- Rib in a drone's swept wing, 600 mm from the centreline; one in each wing, 200 a year.
- Datum: y aft, z above the wing's chord plane. The rib stands fore and aft.
- Wing section here: nose at y -65, tail at 323, 10% thick. Skins and glue take 0.9 mm a side.
- A nose strip inside the skins needs the first 13 mm. A rear spar's face crosses at y 255.
- A 16 mm round carbon spar passes at y 3.3, z 4.2, swept 31°. The plastic skins grow along it by up to 0.6 mm here and must be free to do so.
- Three stringers, 2 × 6 mm, hang under the upper skin at 30, 45 and 60% of the chord, crossing at up to 28°.
- The elevon servo's lead, 3 mm thick, crosses at y 70, z 1.
- Air load 31 N upwards, passed to the spar.

The rib holds the skins' shape and hands 31 N to the spar. That is little for 3 mm plywood, laser-cut to the section and bonded to both skins.

The laser cuts square, but the spar crosses at 31°. The hole is therefore a slot, 20.6 × 16.2 mm, long enough for the slanting tube to pass 3 mm of plywood. It is not glued: 0.1 mm of play above and below lets the rib slide as the skins grow. Bearing pressure is 31 / (16 × 3) = 0.65 MPa. About 7 mm of plywood remains above the slot and 9 mm below.

Notches for the stringers are 5 mm wide and about 6 mm deep. At the steepest crossing a stringer needs 3.8 mm. The rearmost hangs square to the sloping skin, which brings its lower edge 0.7 mm forward, so it needs 4.2 mm. That edge clears the notch by just under 0.1 mm; if it touches, a file eases the notch.

Two windows between the notches lighten the rib, and the forward one lets the servo's lead through. They stay 6 mm below the wing's outer surface and 8 mm from each notch's centre.

CAD program (FreeCAD, mm):

```python
"""Rib A. It slides on the spar, so that the skins can grow and shrink with the weather."""

import math
import FreeCAD as App
import Part
from FreeCAD import Vector

UP, DOWN = 1, -1
GLUE = 0.1
PLY = 3
ROOT_X = 270
TIP_X = 1245
ROOT_LE, ROOT_TE, TIP_LE, TIP_TE = -261, 207, 317, 551
FOIL_TOP, FOIL_BOTTOM = (0.15, 0.17, 0.11, 0.09), (0.12, 0.08, 0.11, 0.14)  # shape weights of a reflexed 10% aerofoil
WING_WALL = 0.8
RIBS = (600, 780, 930, 1080)
RIB_NOSE = 13
SPAR_D = 16
SPAR_ROOT = (285, -184.5, 5)
SPAR_TIP = (1237, 383, 2.5)
STRINGERS = (0.3, 0.45, 0.6)
STRINGER_LENGTH = 560
STRINGER_H = 6
STRINGER_T = 2
ELEVON_IN = 630
HINGE_Y = 273
HINGE_SWEEP = 20
REAR_SPAR_Y = -4.5
BOOM_X = 433


def wing_row(x):
    """The wing's section at x: x, nose y, tail y, tail (1 is sharp), four shape weights above the chord plane, four below."""
    out = (abs(x) - ROOT_X) / (TIP_X - ROOT_X)
    nose, tail = ROOT_LE + out * (TIP_LE - ROOT_LE), ROOT_TE + out * (TIP_TE - ROOT_TE)
    return (x, nose, tail, 1, *(w * (tail - nose) for w in FOIL_TOP + FOIL_BOTTOM))


PANEL = (wing_row, lambda x, y: 0)
IN_PANEL = WING_WALL + GLUE


def outside(form, side, x, t):
    """A point of the outer surface; t runs from 0 at the nose to pi / 2 at the tail."""
    row = form[0](x)
    fall = max(math.cos(t), 0)
    u = 1 - fall ** (1 / row[3])
    a, b, c, d = row[4:8] if side == UP else row[8:12]
    weight = a * (1 - u) ** 3 + 3 * u * (1 - u) * (b * (1 - u) + c * u) + d * u**3
    y = row[1] + u * (row[2] - row[1])
    return Vector(x, y, form[1](x, y) + side * weight * math.sqrt(u) * fall)


def normal(form, side, x, t):
    across = outside(form, side, x + 0.01, t) - outside(form, side, x - 0.01, t)
    along = outside(form, side, x, min(t + 1e-4, math.pi / 2)) - outside(form, side, x, max(t - 1e-4, 0))
    return across.cross(along).normalize() * side


def under(form, side, x, t, depth):
    """The point that lies depth inside the surface."""
    return outside(form, side, x, t) - normal(form, side, x, t) * depth


def chord_angle(form, x, y):
    _, nose, tail, sharp = form[0](x)[:4]
    return math.acos(min(max((tail - y) / (tail - nose), 0), 1) ** sharp)


def height(form, side, x, y, depth=0):
    """z of the surface that lies depth inside the skin, over the place x, y."""
    a, b = x, y
    for _ in range(4 if depth else 1):
        p = under(form, side, a, chord_angle(form, a, b), depth)
        a, b = a + x - p.x, b + y - p.y
    return p.z


def curve(points):
    spline = Part.BSplineCurve()
    spline.interpolate(Points=points, Parameters=[float(k) for k in range(len(points))])
    return spline.toShape()


def line(a, b):
    return Part.LineSegment(a, b).toShape()


def loop(first, second):
    """Two curves, joined by straight ends."""
    return Part.Wire([curve(first), line(first[-1], second[-1]), curve(second[::-1]), line(second[0], first[0])])


def steps(a, b, count, bunch=1):
    return [a + (b - a) * (k / count) ** bunch for k in range(count + 1)]


def rib_outline(form, faces, y0, y1, top, bottom):
    """A fore-and-aft plate's outline that stays inside the skins at each of its faces."""
    ys = steps(y0, y1, 24, 1.6)
    upper = [Vector(0, y, min(height(form, UP, x, y, top) for x in faces)) for y in ys]
    lower = [Vector(0, y, max(height(form, DOWN, x, y, bottom) for x in faces)) for y in ys]
    return Part.Face(loop(lower, upper))


def hinge_y(x, behind=0):
    return HINGE_Y + (x - ELEVON_IN) * math.tan(math.radians(HINGE_SWEEP)) + behind / math.cos(math.radians(HINGE_SWEEP))


def spar_at(x):
    return Vector(*SPAR_ROOT) + SPAR_WAY * ((x - SPAR_ROOT[0]) / SPAR_WAY.x)


def bond_line(side, x, share):
    """A point inside a wing's skin, at a share of the chord."""
    return under(PANEL, side, x, math.acos(1 - share), IN_PANEL)


SPAR_WAY = (Vector(*SPAR_TIP) - Vector(*SPAR_ROOT)).normalize()


def both_ways(face, depth):
    """A plate that reaches depth to each side of its outline."""
    return face.extrude(Vector(depth, 0, 0)).fuse(face.extrude(Vector(-depth, 0, 0)))


def spar_slot(x):
    """The swept spar's way through a rib that is cut square."""
    at = spar_at(x)
    r = (SPAR_D + 0.2) / 2
    half = ((SPAR_D + PLY * SPAR_WAY.y) / SPAR_WAY.x + 0.2) / 2
    flat = half - r

    def point(y, z):
        return Vector(-PLY, at.y + y, at.z + z)

    slot = Part.Wire([
        line(point(-flat, -r), point(flat, -r)),
        Part.Arc(point(flat, -r), point(half, 0), point(flat, r)).toShape(),
        line(point(flat, r), point(-flat, r)),
        Part.Arc(point(-flat, r), point(-half, 0), point(-flat, -r)).toShape(),
    ])
    return Part.Face(slot).extrude(Vector(2 * PLY, 0, 0))


number = 1

x = RIBS[number - 1]
faces, spar, end = (x - PLY / 2, x + PLY / 2), spar_at(x), hinge_y(x - PLY / 2, REAR_SPAR_Y - PLY / 2)
notches = [bond_line(UP, x, share) for share in STRINGERS if x < BOOM_X + STRINGER_LENGTH]

rib = both_ways(rib_outline(PANEL, faces, wing_row(x)[1] + RIB_NOSE, end, IN_PANEL, IN_PANEL), PLY / 2)
rib = rib.cut(spar_slot(x))
edges = [top.y for top in notches] or steps(spar.y + 12, end - 45, 2)
for y0, y1 in zip(edges, edges[1:]):
    rib = rib.cut(both_ways(rib_outline(PANEL, (x,), y0 + 8, y1 - 8, 6, 6), PLY))
for top in notches:
    w, h = STRINGER_T + 3, 2 * STRINGER_H + 0.4
    rib = rib.cut(Part.makeBox(2 * PLY, w, h, Vector(-PLY, top.y - w / 2, top.z - h / 2)))

result = rib.removeSplitter()
Part.show(result)
```
